- Turns in a drone's rotor motor at up to 9,000 rpm, and centres the propeller on its upper end.
- Heights are from the lower face of the lower bearing.
- Two 683 ball bearings, 3 mm bore, at 0 to 3 and 12 to 15 mm. The shaft must slide through their inner rings, so that no press force passes the balls.
- Aluminium rotor cap with a 2.97 mm bore, from 15 to 20.5 mm. It must stay fixed on the shaft.
- Propeller hub with a 3.03 mm bore, from 22.5 to 30.5 mm, removed by hand.
- Lift of 7.2 N pulls upward. A DIN 6799 clip, size 2.3, with a selected shim holds it under the lower bearing.
- Free room below: 3.6 mm, down to the leads that cross under the shaft.
- Damp air, no seal. 80,000 a year.

One diameter can serve all three fits, so the shaft is plain and can be ground centreless. It is 2.99 mm to h5. It slides in the bearings with 2 to 14 µm, is 0.02 mm tight in the cap, and leaves the hub 0.04 mm of play.

Stainless 420 resists damp air and hardens to 52 HRC, so hubs slid on and off don't wear it. Wire is cut to length, the clip's groove is turned, and hardening and grinding follow.

Length is 30.9 mm. The top stands at 29 mm, which gives the hub almost 6 mm of guidance. The groove is 2.3 mm in diameter and 0.65 wide, and starts 0.3 mm below the bearing. With a 0.3 mm shim that leaves 0.05 mm of end play. At the groove, 7.2 N over 4.15 mm² is under 2 MPa. Both ends have 0.3 mm chamfers, which lead the shaft into cap and bearings.

The part in CadQuery (millimetres):

```python
"""Motor shaft. z = 0 lies 3.5 mm above the lower face of the lower bearing."""

import cadquery as cq

CUP_SEAT = 3.5
SHAFT_D = 3
SHAFT_FIT = -0.01
SHAFT_END_PLAY = 0.05  # each motor's shim is picked from grades of 0.16 to 0.44, in steps of 0.02, to leave 0.03 to 0.07
SHAFT_TOP = 25.5
SHIM = (4.3, 3.1, 0.3)

BASE_Z = -CUP_SEAT
SHIM_Z = BASE_Z - SHAFT_END_PLAY - SHIM[2]  # under lift the shim bears on the inner ring only
SHAFT_GROOVE = SHIM_Z + 0.05  # the clip lies on the groove's lower flank
SHAFT_R = (SHAFT_D + SHAFT_FIT) / 2
SHAFT_PROFILE = [(0, SHAFT_TOP), (SHAFT_R - 0.3, SHAFT_TOP), (SHAFT_R, SHAFT_TOP - 0.3), (SHAFT_R, SHAFT_GROOVE), (1.15, SHAFT_GROOVE), (1.15, SHAFT_GROOVE - 0.65),
                 (SHAFT_R, SHAFT_GROOVE - 0.65), (SHAFT_R, SHAFT_GROOVE - 1.3), (SHAFT_R - 0.3, SHAFT_GROOVE - 1.6), (0, SHAFT_GROOVE - 1.6)]

shaft = cq.Workplane("XZ").polyline(SHAFT_PROFILE).close().revolve(360, (0, 0), (0, 1))

result = shaft
```
